Needed 200 times a year, this piece carries the free end of a robot head's nodding axis in a flanged ball bearing of 16 mm outside diameter, anchors a balance spring, and stops the head at 21 degrees up and down. From the neck's axis and top, the nodding axis is 80 mm up, the bearing's flange seats 27 mm to the left, and an M4 spring anchor pulling up to about 20 N sits 52 mm behind and 10 mm above the nodding axis; the foot lies on a 2.5 mm sheet under four M4 screws on a 40 mm circle, at 45 degrees, round a 23.2 mm spigot. The head's cross web, its rear face 23.5 mm ahead of the axis, is what must be stopped, against 2.4 N m; a hood of 77.5 mm inside radius surrounds the axis at the back, the foot stands inside the neck's round wall of 75 mm inside diameter, and a guest's push adds 50 N sideways at axis height.

One bent sheet can do all three jobs, with its edge as the stop. I use 2.5 mm 5052-H32, laser-cut with one bend, its foot raised 2.5 mm to lie on the sheet below.

The bearing's seat is laser-cut at 15 mm and bored to 16.03 mm after bending, with the foot located by its spigot hole, so that the bend's scatter doesn't move the axis; retaining compound holds the bearing, and its flange lies on the outer face.

The front edge has two short flats, sloped at 21 degrees and 23.5 mm from the axis, where the web lands 24 to 31 mm along below the axis and, short of the rounded tip, 24 to 29 mm along above it. At 27 mm, 2.4 N m is 89 N, little for that edge. A tail runs 59 mm back for the spring's anchor and stays well inside the hood. The foot's outer rear corner is 36.1 mm from the neck's axis, 1.4 mm inside its wall.

The sideways push decides the bend: 50 N over at most 80 mm, on a width of 44 mm, gives about 87 MPa, about half of yield.

The part in CadQuery (millimetres):

```python
"""Bearing arm."""

import math
import cadquery as cq

TILT_Z = 1385
TILT_STOP = 21
YOKE_T = 2.5
YOKE_W = 54
YOKE_Z = 1305
CRADLE_Y = -26
STOP_FLAT = (24, 32)
PIVOT_SEAT = 16.03
BALANCE_YOKE = (52, 10)
SPINDLE_BORE = 22
YOKE_CIRCLE = 40


def outline(points, r=0):
    """A flat face through points; r rounds the corners that have no radius of their own as a third number."""
    corners = [p[:2] for p in points]
    face = cq.Sketch().polygon(corners + corners[:1])
    for x, y, *own in points:
        if radius := (own[0] if own else r):
            face = face.reset().vertices(cq.selectors.NearestToPointSelector((x, y, 0))).fillet(radius)
    return face.reset()


ARM_AXIS = TILT_Z - YOKE_Z


def stop_flat(end):
    """The edge of an arm that faces the head's cross web at the end of the tilt, above (1) or below (-1) the axis, from the bottom up."""
    x, a = CRADLE_Y + YOKE_T, math.radians(-end * TILT_STOP)
    return [
        (x * math.cos(a) - end * along * math.sin(a), ARM_AXIS + x * math.sin(a) + end * along * math.cos(a), 2)
        for along in STOP_FLAT[::end]
    ]


# The underside of its foot lies at height floor above the neck's top
floor, rear, heel = YOKE_T, BALANCE_YOKE[0] + 7, 3
top = ARM_AXIS + 19
outside = -YOKE_W / 2
inside = outside + YOKE_T

cheek = [
    (-20, 0, 0), (-20, 15), (-3, 29), (-3, 36),
    *stop_flat(-1), (-20, ARM_AXIS, 20), *stop_flat(1),
    (16, top), (rear, top), (rear, ARM_AXIS + heel), (24, 16), (24, 0, 0),
]

# bent sheet, with an inside radius of one thickness
sheet = (
    cq.Workplane("XZ")
    .workplane(offset=-rear)
    .moveTo(21, floor)
    .lineTo(outside + 2 * YOKE_T, floor)
    .tangentArcPoint((outside, floor + 2 * YOKE_T), relative=False)
    .lineTo(outside, top + STOP_FLAT[1])
    .lineTo(inside, top + STOP_FLAT[1])
    .lineTo(inside, floor + 2 * YOKE_T)
    .tangentArcPoint((inside + YOKE_T, floor + YOKE_T), relative=False)
    .lineTo(21, floor + YOKE_T)
    .close()
    .extrude(2 * rear)
)
profile = cq.Workplane("YZ").workplane(offset=-YOKE_W).placeSketch(outline(cheek, 5)).extrude(2 * YOKE_W)

foot = cq.Workplane("XY").workplane(offset=floor)
spindle_bore = foot.circle((SPINDLE_BORE + 1.6) / 2).extrude(YOKE_T)
foot_holes = foot.polarArray(YOKE_CIRCLE / 2, 45, 360, 4).circle(4.5 / 2).extrude(YOKE_T)

pivot_seat = cq.Workplane("YZ").center(0, ARM_AXIS).circle(PIVOT_SEAT / 2).extrude(-YOKE_W)
# its tail carries the balance spring's anchor
anchor_hole = (
    cq.Workplane("YZ")
    .center(BALANCE_YOKE[0], ARM_AXIS + BALANCE_YOKE[1])
    .circle(4.5 / 2)
    .extrude(-YOKE_W)
)

result = (
    sheet.intersect(profile)
    .cut(spindle_bore)
    .cut(foot_holes)
    .cut(pivot_seat)
    .cut(anchor_hole)
)
```
